A drone's camera gimbal hangs on four rubber dampers, and this plate links them to its first motor. The origin is on the motor's upright axis, with y towards the nose.

- Dampers: 6 mm necks at (±20, ±26), grooved for 2 mm sheet; their bodies are 12 mm across.
- Motor below: 28 mm across, four M2 threads on a 16 mm circle at 45°. Cables run through its hollow shaft, in a bush that needs a 7 mm hole.
- A stop post for the gimbal's swing is held by an M3 screw at (11.3, 14.7).
- A hexagon key must pass upward at (±26, -12) to screws in the belly.
- The gimbal weighs 0.3 kg and pulls with 13 N in a hard landing.
- Outdoors, 150 a year.

The dampers' grooves settle the thickness at 2 mm. Everything else is a matter of outline, so the plate is laser-cut from 5052 sheet, tumbled so that no burr cuts the rubber, and anodised.

I join a 28 mm hub, the motor's own size, to the four dampers by straight arms 12 mm wide. The plate becomes an X. A full rectangle would cover the screws in the belly; between the arms the key passes with about 7 mm from its centre to the metal.

The stop post's hole lies on one arm, 18.5 mm from the axis and so outside the motor. Only 8.6 mm of the arm's width is left there. A quarter of 13 N at 14.3 mm gives 46 N mm, and over 5.7 mm³ that is 8 MPa.

Fillets of 4 mm ease the corners between hub and arms.

The part in build123d (millimetres):

```python
"""Damper plate."""

import math
from build123d import *

M2_CLEAR = 2.2
M3_CLEAR = 3.4
DAMPER_D = 12
DAMPER_NECK = 6
DAMPER_X = 20
DAMPER_Y = 26
DAMPER_HUB_D = 28
DAMPER_BLEND = 4
GIMBAL_PCD = 16
YOKE_T = 2
STOP_R = 18.5
BUSH_D = 7


def polar(r, angle):
    return r * math.cos(math.radians(angle)), r * math.sin(math.radians(angle))


def four(x, y):
    return [(x, y), (-x, y), (-x, -y), (x, -y)]


DAMPERS = four(DAMPER_X, DAMPER_Y)
GIMBAL_HOLES = [polar(GIMBAL_PCD / 2, a) for a in (45, 135, 225, 315)]
PAN_STOP = polar(STOP_R, math.degrees(math.atan2(DAMPER_Y, DAMPER_X)))


def motor_holes():
    with BuildSketch() as holes:
        Circle(BUSH_D / 2)
        with Locations(*GIMBAL_HOLES):
            Circle(M2_CLEAR / 2)
    return holes.sketch


with BuildPart() as plate:
    with BuildSketch() as outline:
        Circle(DAMPER_HUB_D / 2)
        for end in DAMPERS[:2]:
            SlotCenterPoint((0, 0), end, DAMPER_D)
        fillet(outline.vertices().filter_by(lambda corner: math.hypot(corner.X, corner.Y) < DAMPER_HUB_D / 2 + 1 and abs(corner.Y) > 1), DAMPER_BLEND)
        add(motor_holes(), mode=Mode.SUBTRACT)
        with Locations(*DAMPERS):
            Circle(DAMPER_NECK / 2, mode=Mode.SUBTRACT)
        with Locations(PAN_STOP):
            Circle(M3_CLEAR / 2, mode=Mode.SUBTRACT)
    extrude(amount=YOKE_T)

result = plate.part
```
